On a stair climber's track, this roller presses on the back of the returning belt and holds it down under a cover. Datum: the roller's axis and its middle.
- The belt is 68 mm wide and 9 mm thick, with a cleated back; it runs at 70 mm/s and, at the drive's peak pull, loads the roller with up to 2.4 kN.
- The fixed axle is 19 mm thick, with 15 mm journals from 29 mm outward, for sealed 6002 bearings (15 × 32 × 9). Spacer rings meet the bearings at 38 mm.
- Another roller, of 34 mm radius, turns 87 mm below; the belt passes between the two.
- On the inner side, a hinge pin's flange fills the space from 36 to 40 mm out, and comes within 20.2 mm of the axis.
- Damp and grit; 400 a year.

A cleated belt doesn't like being bent backwards, so I want the largest radius that fits. Between this axis and the lower roller there is room for 87 − 34 − 9 = 44 mm. I take 38 mm, which leaves the belt 6 mm of air.

The barrel is 69 mm wide, 1 mm more than the belt, and ends 1.5 mm short of the hinge pin's flange. Beyond it, short hubs of 19 mm radius carry on to the bearings' outer faces and pass the flange with 1.2 mm to spare.

It is turned from 6061 bar in two chuckings, one for each bearing seat, and left bare, as 6061 stands the damp. The seats are 9 mm deep and a tight fit on the outer rings. Between them a 26 mm bore leaves a 3 mm shoulder for each ring and clears the axle by 3.5 mm all round.

The part in CadQuery (millimetres):

```python
"""Snub roller."""

import math
import cadquery as cq

LEAD_IN = 0.5
BEARING_FIT = 0.02  # comes off the diameter of each bearing's seat, N7
BELT_W = 68
BELT_ROOM = BELT_W + 2  # the width between the lips that guide the belt elsewhere on the track
IDLER_FLANGE_T = 3
ROLLER_L = BELT_ROOM + 2 * IDLER_FLANGE_T
SNUB_R = 38
SNUB_HUB_R = 19
SNUB_W = BELT_W + 1
ROLLER_BORE_R = 13
SMALL_BEARING = (15, 32, 9)


def seat_profile(radius, face, floor, inner):
    """A bearing's seat from its mouth to its shoulder, as (r, z)."""
    radius -= BEARING_FIT / 2
    return [(radius + LEAD_IN, face), (radius, face + math.copysign(LEAD_IN, floor - face)), (radius, floor), (inner, floor)]


def flipped(profile):
    return [(r, -z) for r, z in reversed(profile)]


ROLLER_SEAT = seat_profile(SMALL_BEARING[1] / 2, ROLLER_L / 2, ROLLER_L / 2 - SMALL_BEARING[2], ROLLER_BORE_R)
SNUB_RIM = [
    (SNUB_R, SNUB_W / 2),
    (SNUB_HUB_R, SNUB_W / 2),
    (SNUB_HUB_R, ROLLER_L / 2 - LEAD_IN),
    (SNUB_HUB_R - LEAD_IN, ROLLER_L / 2),
]
half = SNUB_RIM + ROLLER_SEAT

result = (
    cq.Workplane("XZ")
    .polyline(half + flipped(half))
    .close()
    .revolve(360, (0, 0, 0), (0, 1, 0))
)
```
